Flared plastic tubes carry acid to and from a pump. This nut presses the tube's flare on the pump's fitting. 1,200 are needed a year.

Datum: the nut's open end, z towards the tube.

- Fitting: male thread M40 × 2 from z 0 to 18, then a nose Ø28 that ends at z 33 with a 2 mm bevel at 45°.
- Tube: 25 mm outside, wall 1.5 mm, stretched over the nose to 31 mm and leaving along the axis.
- Grip: tightened and undone from outside, with wet gloves.
- Room: the body's flat seat lies 22 mm behind the open end; nothing limits the outside up to Ø60.
- Load: 0.5 MPa on the flare, about 0.4 kN.
- Surroundings: acid splashes and fumes, up to 60 °C; no metal.

Acid splashes and warm liquid call for a fluoropolymer, and unlike PTFE, PFA can be injection moulded. The thread forms on a core that unscrews.

Twenty rounded ribs give a gloved hand its grip, and keep the nut from turning with the core. The nut is 47 mm across and 38 mm long, with 1° of draft. Round the thread the wall is roughly 2.3 to 3.5 mm, even enough to mould well.

Inside, a collar with a bore of 31.3 mm closes round the flared tube. Behind it a 45° cone stands one tube wall, 1.5 mm, off the nose's bevel, so the two cones clamp the tube evenly. The tube leaves through a 25.3 mm hole that widens outward for the mould.

PFA shrinks a good deal, so the first shots have to be gauged and the core corrected.

CAD program (CadQuery, mm):

```python
"""Union nut."""

from math import acos, atan2, cos, degrees, hypot, radians, sin, tan
import cadquery as cq

DRAFT = 1
TAPER = tan(radians(DRAFT))
PLAY = 0.3
TUBE_D, TUBE_BORE = 25, 22
TUBE_WALL = (TUBE_D - TUBE_BORE) / 2
FITTING_D = 40
FITTING_PITCH = 2
UNION_Z = 22
FLARE_D = 28
FLARE_TIP = 55
FLARE_CONE = 2
UNION_D, UNION_L, UNION_CHAMFER, RIBS, RIB_D, RIB_H, RIB_BLEND = 47, 38, 6, 20, 7, 0.7, 2
UNION_WALL, UNION_THREAD_L, COLLAR_D, COLLAR_Z = 3.5, 28, 34, 28.5
UNION_HOLE, COLLAR_BORE = TUBE_D + PLAY, FLARE_D + 2 * TUBE_WALL + PLAY
UNION_HOLE_Z = FLARE_TIP - FLARE_CONE - UNION_Z + (FLARE_D - UNION_HOLE) / 2 + TUBE_WALL * 2 ** 0.5


def disc(d, z0, z1):
    return cq.Workplane("XY", origin=(0, 0, z0)).circle(d / 2).extrude(z1 - z0)


def turned(*points):
    """Revolves an outline of (diameter, z) points."""
    outline = [(d / 2, z) for d, z in points]
    return cq.Workplane("XZ").polyline(outline).close().revolve(360, (0, 0, 0), (0, 1, 0))


def dome(d, length, bevel):
    """A drafted round with a bevelled, blended end."""
    r = d / 2 - TAPER * (length - bevel)
    section = (
        cq.Sketch()
        .polygon([(0, 0), (d / 2, 0), (r, length - bevel), (r - bevel, length), (0, length), (0, 0)])
        .vertices(cq.selectors.BoxSelector((1, 1, -1), (d, 2 * length, 1)))
        .fillet(bevel / 2)
    )
    return cq.Workplane("XZ").placeSketch(section).revolve(360, (0, 0, 0), (0, 1, 0))


def polar(r, angle):
    return r * cos(radians(angle)), r * sin(radians(angle))


def grip():
    """The ribbed outline, with a blend on each side of every rib."""
    root_r, rib_r, rib_at = UNION_D / 2 - RIB_H, RIB_D / 2, (UNION_D - RIB_D) / 2
    step = 360 / RIBS
    # centre of the blend beside the rib on +x
    blend_at = root_r + RIB_BLEND
    reach = rib_r + RIB_BLEND
    root_a = degrees(acos((blend_at ** 2 + rib_at ** 2 - reach ** 2) / (2 * blend_at * rib_at)))
    bx, by = polar(blend_at, root_a)
    # where the blend meets the rib
    x, y = rib_at + (bx - rib_at) * rib_r / reach, by * rib_r / reach
    end_r, end_a = hypot(x, y), degrees(atan2(y, x))

    outline = cq.Workplane("XY").moveTo(*polar(end_r, -end_a))
    for i in range(RIBS):
        a = i * step
        outline = (
            outline
            .threePointArc(polar(UNION_D / 2, a), polar(end_r, a + end_a))
            .tangentArcPoint(polar(root_r, a + root_a), relative=False)
            .threePointArc(polar(root_r, a + step / 2), polar(root_r, a + step - root_a))
            .tangentArcPoint(polar(end_r, a + step - end_a), relative=False)
        )
    return outline.close()


nut = (
    grip()
    .extrude(UNION_L, taper=DRAFT)
    .intersect(dome(UNION_D + RIB_H, UNION_L, UNION_CHAMFER))
    .cut(dome(FITTING_D - FITTING_PITCH, UNION_L - UNION_WALL, UNION_CHAMFER / 2))
    .cut(disc(FITTING_D, 0, UNION_THREAD_L))
)

# a collar closes round the flared tube, and a cone one tube wall off the nose's clamps it
nut = nut.union(disc(COLLAR_D, COLLAR_Z, UNION_L - UNION_WALL)).cut(
    turned(
        (0, 0),
        (COLLAR_BORE, 0),
        (COLLAR_BORE, UNION_HOLE_Z - (COLLAR_BORE - UNION_HOLE) / 2),
        (UNION_HOLE, UNION_HOLE_Z),
        (UNION_HOLE + 2 * TAPER * (UNION_L - UNION_HOLE_Z), UNION_L),
        (0, UNION_L),
    )
)

result = nut
```
